- Datum: the middle axis of a three-wheel gear case; the lid's inner face is z = 0, outward is up.
- It closes the grease-filled case and holds the outer bearings of three wheel shafts.
- Case rim: 3 mm wide. It runs at 27 mm radius round each wheel axis (138 mm out, 120° apart), with flanks that taper by 15° and hollow waists of 150 mm radius, 70 mm from the middle. M4 threads lie outside it, 167.5 mm out on each arm and at (124.4, ±34.2) and (64.5, ±50.2) along and across it.
- Wheel bearings: 42 × 12 mm, from z = 0; the 20 mm shafts pass out. Load 1.5 kN each.
- Middle bearing: 32 × 7 mm, from z = 0; its shaft ends at z = 7.
- Idler pins: 11.97 mm, 87 mm out, ending at z = 5.
- Room: the wheels' flanks stand at z = 15; within 80 mm diameter round each shaft, z = 32.
- Rain, grit, stair knocks. 80 a year.

The lid is a bearing plate as much as a cover, so its seven centres must match the case. I mill it from 6061-T6 plate and bore them all from the inside in one set-up.

The plate is 2.5 mm thick. Three ribs, 14 mm wide and 9 mm high, join the middle to 50 mm bosses round the wheel bearings. The bosses narrow to 41 mm and end at z = 21, inside the wheels' hollow. Each holds a 20 × 35 × 7 mm lip seal from outside. The middle stays closed and needs no seal.

An O-ring of 1.5 mm cord lies over the case's rim in a groove 1.1 mm deep, squeezed by 0.4 mm. All fifteen screw holes are outside it.

The pins' free ends sit in 12.02 mm blind holes. Above the plate, the rib leaves only 1 mm beside each hole, which is a thin place. The sun gear's 110 N m, all through one idler, loads its pin with 2 × 110 / 0.054 = 4070 N, and the lid bears half of that. The plate can take it alone: past the hole's chamfer it is 2 mm deep, so the pressure is 2040 / (12 × 2) = 85 MPa, against a yield of 240 MPa. So the rib stays 14 mm wide.

The model, in build123d:

```python
"""Carrier lid."""

import math
from build123d import *

def polar(r, angle, centre=(0, 0)):
    return centre[0] + r * math.cos(math.radians(angle)), centre[1] + r * math.sin(math.radians(angle))


CLEAR = {3: 3.4, 4: 4.5, 5: 5.5, 6: 6.6, 8: 9, 10: 11}
EDGE, MILLED_CORNER = 0.5, 6.5  # lead-in chamfer; inside radius
MODULE = 2
SUN_TEETH, IDLER_TEETH, PINION_TEETH = 54, 33, 18  # a step-up of three: a blocked wheel tumbles the carrier at a friction of 0.6, which keeps the sun under 110 N m
IDLER_R = MODULE * (SUN_TEETH + IDLER_TEETH) / 2
CLUSTER_R = IDLER_R + MODULE * (IDLER_TEETH + PINION_TEETH) / 2
ARMS = (90, 210, 330)
CASE_CORNER = 27
CASE_TAPER, CASE_WAIST_R = 15, 150  # a three-armed star, whose waists stay 20 clear of a stair's nose
CASE_WAIST_AT = (CLUSTER_R * math.sin(math.radians(CASE_TAPER)) + CASE_CORNER + CASE_WAIST_R) / math.cos(math.radians(30 - CASE_TAPER))
LID_T = 2.5
LID_RIB_H = 9
LID_BOSS_D = 50
LID_BOSS_H = 21
SEAL_BOSS_D, SEAL_BOSS_H = 41, 6  # the boss's end, round its lip seal
LID_GROOVE = (2, 1.1)
LID_GROOVE_IN = 1.9
EAR_R, EAR_OUT, EARS_ALONG = 4.5, 2.5, (22, 84)  # the lid's screws stand outside the seal


def beside_arm(arm, side, along, out):
    """A place by a flank of the carrier's arm, measured from the arm's round end."""
    return polar(along, arm + side * (180 - CASE_TAPER), polar(CASE_CORNER + out, arm + side * (90 - CASE_TAPER), polar(CLUSTER_R, arm)))


LID_SCREWS = [polar(CLUSTER_R + CASE_CORNER + EAR_OUT, arm) for arm in ARMS] + [beside_arm(arm, side, along, EAR_OUT) for arm in ARMS for side in (-1, 1) for along in EARS_ALONG]
IDLER_PIN_D = 12


def outline(corners, plane=Plane.XY):
    """A polygon; a third number rounds that corner."""
    with BuildSketch(plane) as sketch:
        Polygon(*[corner[:2] for corner in corners], align=None)
        for x, y, *radius in corners:
            if radius:
                fillet(sketch.vertices().sort_by_distance((x, y, 0))[0], radius[0])
    return sketch.sketch


def wrapped(circles, plane=Plane.XY):
    """The outline that runs anticlockwise round circles (x, y, r); r is negative in a hollow and 0 at a sharp corner."""
    ways = [math.degrees(math.atan2(b[1] - a[1], b[0] - a[0]) - math.asin((b[2] - a[2]) / math.dist(a[:2], b[:2]))) - 90 for a, b in zip(circles, circles[1:] + circles[:1])]
    with BuildSketch(plane) as sketch:
        with BuildLine():
            for k, (x, y, r) in enumerate(circles):
                come, go, after = ways[k - 1], ways[k], circles[(k + 1) % len(circles)]
                sweep = (go - come) % 360 if r > 0 else -((come - go) % 360)
                if r:
                    ThreePointArc(polar(r, come, (x, y)), polar(r, come + sweep / 2, (x, y)), polar(r, go, (x, y)))
                Line(polar(r, go, (x, y)), polar(after[2], go, after[:2]))
        make_face()
    return sketch.sketch


def chamfered(profile):
    """A turned profile (r, z), with a chamfer at each corner that has a third number."""
    points = []
    for k, (r, z, *size) in enumerate(profile):
        for other in (profile[k - 1], profile[(k + 1) % len(profile)]) if size else ():
            part = size[0] / math.dist((r, z), other[:2])
            points.append((r + (other[0] - r) * part, z + (other[1] - z) * part))
        if not size:
            points.append((r, z))
    return points


def turn(profile, mode=Mode.ADD):
    revolve(outline(chamfered(profile), Plane.XZ), Axis.Z, mode=mode)


def level(z):
    return Plane.XY.offset(z)


def underside(z):
    """A face that looks down; its y runs backward."""
    return Plane((0, 0, z), (1, 0, 0), (0, 0, -1))


def flipped(points):
    return [(x, -y) for x, y in points]


def discs(points, d, plane=Plane.XY):
    with BuildSketch(plane) as sketch:
        with Locations(*points):
            Circle(d / 2)
    return sketch.sketch


def bore(plane, points, steps):
    """Round holes from a face; steps are (d, depth) down their sides."""
    with BuildPart() as tool:
        turn([(0, 0), *[(d / 2, -depth) for d, depth in steps], (0, -steps[-1][1])])
    with Locations(*[plane.location * Pos(x, y) for x, y in points]):
        add(tool.part, mode=Mode.SUBTRACT)


def drill(plane, points, d, depth, lead_in=0):
    bore(plane, points, [(d + 2 * lead_in, 0), *([(d, lead_in)] if lead_in else []), (d, depth)])


def on_arms(r):
    return [polar(r, arm) for arm in ARMS]


def carrier_star(inset, plane=Plane.XY):
    return wrapped([circle for arm in ARMS for circle in ((*polar(CLUSTER_R, arm), CASE_CORNER - inset), (*polar(CASE_WAIST_AT, arm + 60), -CASE_WAIST_R - inset))], plane)


def carrier_outline():
    with BuildSketch() as sketch:
        add(carrier_star(0))
        with Locations(*LID_SCREWS):
            Circle(EAR_R)
        for way in (1, -1):  # out and back, which blends the ears into the wall
            offset(amount=way * MILLED_CORNER)
    return sketch.sketch


with BuildPart() as lid:
    extrude(carrier_outline(), LID_T)
    with BuildSketch() as ribs:
        Circle(20)
        with PolarLocations(CLUSTER_R / 2, 3, ARMS[0]):
            Rectangle(CLUSTER_R, 14)
        with Locations(*on_arms(CLUSTER_R)):
            Circle(LID_BOSS_D / 2)
        fillet([v for v in ribs.vertices() if 1 < math.hypot(v.X, v.Y) < CLUSTER_R - 15], MILLED_CORNER)
    extrude(amount=LID_RIB_H)
    extrude(discs(on_arms(CLUSTER_R), LID_BOSS_D), LID_BOSS_H - SEAL_BOSS_H)
    extrude(discs(on_arms(CLUSTER_R), SEAL_BOSS_D), LID_BOSS_H)
    inside = underside(0)
    bore(inside, flipped(on_arms(CLUSTER_R)), [(43, 0), (42, EDGE), (42, 12), (31, 12), (31, LID_BOSS_H)])
    drill(level(LID_BOSS_H), on_arms(CLUSTER_R), 35, 7, EDGE)
    bore(inside, [(0, 0)], [(33, 0), (32, EDGE), (32, 7), (27, 7), (27, 7.5)])
    drill(inside, flipped(on_arms(IDLER_R)), IDLER_PIN_D + 0.02, 5.5, EDGE)
    drill(level(LID_T), LID_SCREWS, CLEAR[4], LID_T)
    with BuildSketch():  # the O-ring's groove
        add(carrier_star(LID_GROOVE_IN - LID_GROOVE[0] / 2))
        add(carrier_star(LID_GROOVE_IN + LID_GROOVE[0] / 2), mode=Mode.SUBTRACT)
    extrude(amount=LID_GROOVE[1], mode=Mode.SUBTRACT)

result = lid.part
```
